Two ball bearings, 60 × 78 × 10 mm, sit side by side in a wall of a robot's forearm, their outer rings flush with its machined face. They carry a belt-driven hub. Something must keep them in the seat when a shaft is pushed into that hub from the far side of the wall at service; otherwise there's next to no thrust.

All from the bearing axis and that face: the wall has M5 threads on a 96 mm circle, at 65°, 115°, 245° and 295° from the horizontal. A collar 65 mm across turns in the middle. Behind it a pulley flange 82.3 mm across turns 4 mm off the face, and the belt leaves it downward, with 71 mm clear between its two straights. The space is a slot 100 mm wide. Dry and enclosed. One per robot, 1,200 a year.

There are only 4 mm between the wall and a turning pulley, which settles the thickness: 2 mm sheet leaves 2 mm of air. With almost no thrust, that is plenty in mild steel.

The bore is 72 mm. It covers 3 mm of each side of the 78 mm outer ring, and clears the turning collar by 3.5 mm all round.

The body has a 45 mm radius, and reaches out in rounded ears of 7 mm radius to the four screws above and below. On the 96 mm circle, button heads 9.5 mm across stay 2 mm outside the pulley's flange, and the lower pair stands between the belt's two straights.

It is a flat laser-cut part, tumbled to take off burrs beside the bearings, and zinc-plated.

CAD program (FreeCAD, mm):

```python
"""Bearing retainer."""

import math
import FreeCAD as App
import Part
from FreeCAD import Vector


def polar(r, angle, at=Vector(0, 0, 0)):
    return at + Vector(r * math.cos(math.radians(angle)), r * math.sin(math.radians(angle)), 0)


def ring(d, angles):
    """Places on a circle, at the angles given."""
    return [polar(d / 2, a) for a in angles]


CLEAR = {3: 3.4, 4: 4.5, 5: 5.5, 6: 6.6, 8: 9, 10: 11, 12: 13.5, 16: 17.5, 20: 22}
WALL_HOLE = 72
RETAINER = (2, 45, 7)  # it shuts the outer hub's bearings in their seat: thickness, radius, radius of its ears
RETAINER_SCREWS = ring(96, (65, 115, 245, 295))


def outline(circles):
    """The wire that wraps the circles anticlockwise."""
    pairs = list(zip(circles, circles[1:] + circles[:1]))
    normals = []
    for (a, ra), (b, rb) in pairs:
        d = b - a
        normals.append(math.degrees(math.atan2(d.y, d.x) - math.acos((ra - rb) / d.Length)))
    edges = []
    for k, ((a, ra), (b, rb)) in enumerate(pairs):
        start, end = normals[k - 1], normals[k]
        sweep = (end - start) % 360
        edges.append(Part.Arc(polar(ra, start, a), polar(ra, start + sweep / 2, a), polar(ra, end, a)).toShape())
        edges.append(Part.LineSegment(polar(ra, end, a), polar(rb, end, b)).toShape())
    return Part.Wire(edges)


thickness, r, ear = RETAINER
hub = (Vector(0, 0, 0), r)
ears = [(at, ear) for at in RETAINER_SCREWS]
face = Part.Face(outline([hub, *ears[:2], hub, *ears[2:]]))
sheet = face.extrude(Vector(0, 0, thickness))

holes = [Part.makeCylinder(WALL_HOLE / 2, thickness + 2, Vector(0, 0, -1))]
for at in RETAINER_SCREWS:
    holes.append(Part.makeCylinder(CLEAR[5] / 2, thickness + 2, at - Vector(0, 0, 1)))

result = sheet.cut(holes)
Part.show(result)
```
